We need the housing of a small ion pump, 1,500 a year, open on top for loading, under 1 bar from outside and baked at 350 °C. Measured from its centre, parts at 7 kV reach 59.4 mm in x, 52.5 in y and 22.5 in z and need 3.5 mm of vacuum to the walls, while earthed screens stand on the floor at z -26.5 and are tacked into the corners at x 57.5, y 50.5. A 2.5 mm lid, 145 x 131 mm with 28 mm corners, is welded on top; both must pass between magnet poles 60 mm apart, and tubes with spigots of 40.8 mm (+y, shoulder 42) and 21.8 mm (-y, shoulder 35), both 2.5 mm long, enter at z 0 and are welded from inside.

The live parts and their 3.5 mm ask for 126 x 112 mm inside. In height they ask for 52 mm; I take 53, so that the faces may sag. A cup drawn from 2.5 mm 304 gives this with a single seam at the lid, and cup and lid make 58 mm between the poles.

With its edge held, the floor sags about 0.0164 x 0.1 x 112⁴ / (200,000 x 2.5³) = 0.08 mm. The inside corner radius of 18.5 mm brings the wall to within 0.1 mm of the screens' ends, ready for tacking.

Drawing wants round edges, so the floor has a 10 mm outside radius. The 7 mm lip matches the lid and leaves its edge open to the torch. Its radius is restruck to 3.5 mm, so that it lifts the 42 mm shoulder only 0.04 mm off the wall. The ports, 41 and 22 mm, are pierced after drawing, so that they stay round.

The model, in build123d:

```python
"""Body."""

from build123d import *

BODY_W, BODY_L, BODY_H, BODY_R = 131, 117, 58, 21
WALL, LID_T = 2.5, 2.5
INLET_HOLE, PORT_HOLE = 41, 22  # each takes a spigot, whose shoulder stands on the wall
FLOOR_R, LIP, LIP_R = 10, 7, 3.5
RIM_Z = BODY_H / 2 - LID_T


def barrel(d, z0, z1, mode=Mode.ADD):
    with Locations((0, 0, (z0 + z1) / 2)):
        Cylinder(d / 2, abs(z1 - z0), mode=mode)


def bore(d, z0, z1):
    barrel(d, z0, z1, Mode.SUBTRACT)


def cup_form(inset, over, top):
    """All that lies within and above the cup's outer skin (inset 0) or inner skin (inset WALL)."""
    with BuildPart() as p:
        with BuildSketch(Plane.XY.offset(inset - BODY_H / 2)):
            RectangleRounded(BODY_W - 2 * inset, BODY_L - 2 * inset, BODY_R - inset)
        extrude(amount=RIM_Z - WALL + BODY_H / 2)
        fillet(p.edges().group_by(Axis.Z)[0], FLOOR_R - inset)
        with BuildSketch(Plane.XY.offset(top)):
            RectangleRounded(BODY_W + 2 * over, BODY_L + 2 * over, BODY_R + over)
        extrude(amount=RIM_Z - WALL + inset - top)
        fillet(p.faces().filter_by(Plane.XY).sort_by(Axis.Z)[1].inner_wires()[0].edges(), LIP_R + inset)
    return p.part


with BuildPart() as p:
    add(cup_form(0, LIP, RIM_Z))
    add(cup_form(WALL, 2 * LIP, BODY_H), mode=Mode.SUBTRACT)
    with Locations(Plane.XZ):
        bore(INLET_HOLE, -BODY_L, 0)
        bore(PORT_HOLE, 0, BODY_L)

result = p.part
```
